The travelling bridge of a sheet handler is a long welded box with its drives inside. This part closes the box on top and comes off for service.

- Datum: the middle of the box, at its upper edge. The box is 300 mm wide outside and 3360 mm long, made of 10 mm plate.
- On one long side a 20 mm plate lies flat against the box. It stands 150 mm above the upper edge, over the middle 600 mm of the length.
- Four cross walls, 20 mm thick, end flush with the upper edge, at -1400, -700, +700 and +1400 mm along the box.
- A 12 mm cable and two 8 mm air hoses come up through the lid, all within 40 mm of the middle.
- Drives and a shaft are lifted out upward, so nothing may stay across the opening.
- Metal dust falls from above. The bridge speeds up at about 1 m/s².
- 10 a year.

Service decides the form: one flat lid, held by screws and not welded, leaves the whole top open. I cut it from the same 10 mm S235 plate as the box, so that it nests with the walls.

It measures 298 x 3360 mm, 1 mm inside the box on each long side, so its edge never stands out and clears the upright plate. Eight M8 screws hold it, two to each cross wall at ±100 mm, where 20 mm of steel can take the threads.

In the middle a 100 mm hole passes the cable and both hoses, which are unplugged before the lid comes off. Two more of the same size, at ±1250 mm, give a grip at each end.

They are needed, for 298 x 3360 x 10 mm of steel, less the holes, weighs 77 kg. That is a lift for a hoist, and the drawback of using box plate. The holes also let in some dust. The outline and the three large holes are broken 0.4 mm, as hands go there.

CAD program (build123d, mm):

```python
"""Bridge lid. X runs across the box and Y along it. Z counts from the floor: the box's upper edge lies at 2440."""

from collections import namedtuple
from build123d import *

X, Y, Z = Vector(1, 0, 0), Vector(0, 1, 0), Vector(0, 0, 1)
CUT = Mode.SUBTRACT
Screws = namedtuple("Screws", "d length way seats")  # seats: where the heads bear; way: where the shanks point


def point(place, p):
    return (place * Pos(*p)).position


def heading(place, way):
    return point(place, way) - place.position


def grid(us, vs, z):
    return [(u, v, z) for u in us for v in vs]


def carried(screws, *places):
    """The same screws at each of several places that face one way."""
    return Screws(screws.d, screws.length, heading(places[0], screws.way), [point(place, seat) for place in places for seat in screws.seats])


CAP_SCREW = {6: (10, 5, 6.6, 1), 8: (13, 6, 9, 1.25), 10: (16, 8, 11, 1.5), 12: (18, 10, 13.5, 1.75), 14: (21, 12, 16, 2), 16: (24, 14, 17.5, 2)}  # ISO 4762: head, key, clearance, pitch
EDGE_BREAK, HAND_OPENING = 0.4, 100  # ground on large plates, round openings that take a hand, and on the free ends of sections; small pieces are tumbled
BRIDGE_HALF = 150
BRIDGE_L = 1680
BRIDGE_Z = (2090, 2440)
BRIDGE_T = 10
HAND_HOLE, HAND_HOLE_Y = 100, 1250
BULKHEADS, MOTOR_BULKHEAD = (-1400, 700, 1400), -700
LID_SCREWS = Screws(8, 25, -Z, grid((-100, 100), (0,), BRIDGE_Z[1] + BRIDGE_T))


def rect(u0, u1, v0, v1, radius=0):
    with BuildSketch() as sketch:
        with Locations(((u0 + u1) / 2, (v0 + v1) / 2)):
            if radius:
                RectangleRounded(abs(u1 - u0), abs(v1 - v0), radius)
            else:
                Rectangle(abs(u1 - u0), abs(v1 - v0))
    return sketch.sketch


def pad(width, height, at=(0, 0), radius=0):
    return rect(at[0] - width / 2, at[0] + width / 2, at[1] - height / 2, at[1] + height / 2, radius)


def prism(section, axis, start, end, mode=Mode.ADD):
    """Extrudes a section from start to end. It is drawn in (y, z) for X, in (x, z) for Y and in (x, y) for Z."""
    start, end = sorted((start, end))
    plane = Plane.YZ.offset(start) if axis is X else Plane.XZ.offset(-start) if axis is Y else Plane.XY.offset(start)
    extrude(section.moved(Location(plane)), amount=end - start, dir=axis, mode=mode)


def drill(d, depth, way, mouths):
    with Locations(*[Location(Plane(mouth, z_dir=way)) for mouth in mouths]):
        Cylinder(d / 2, depth, align=(Align.CENTER, Align.CENTER, Align.MIN), mode=CUT)


def clear(screws):
    """Clearance holes for these screws."""
    drill(CAP_SCREW[screws.d][2], screws.length, screws.way, screws.seats)


def break_edges(plate, least=HAND_OPENING):
    """Chamfers a plate's cut edges on both faces."""
    faces = plate.faces().sort_by(SortBy.AREA)[-2:]
    chamfer([edge for face in faces for rim in face.wires() if round(max(rim.bounding_box().size)) >= least for edge in rim.edges()], EDGE_BREAK)


top = BRIDGE_Z[1] + BRIDGE_T
with BuildPart() as lid:
    prism(pad(2 * BRIDGE_HALF - 2, 2 * BRIDGE_L, radius=5), Z, BRIDGE_Z[1], top)
    drill(HAND_HOLE, BRIDGE_T, -Z, grid((0,), (-HAND_HOLE_Y, 0, HAND_HOLE_Y), top))
    clear(carried(LID_SCREWS, *[Pos(0, y) for y in (*BULKHEADS, MOTOR_BULKHEAD)]))
    break_edges(lid)

result = lid.part
```
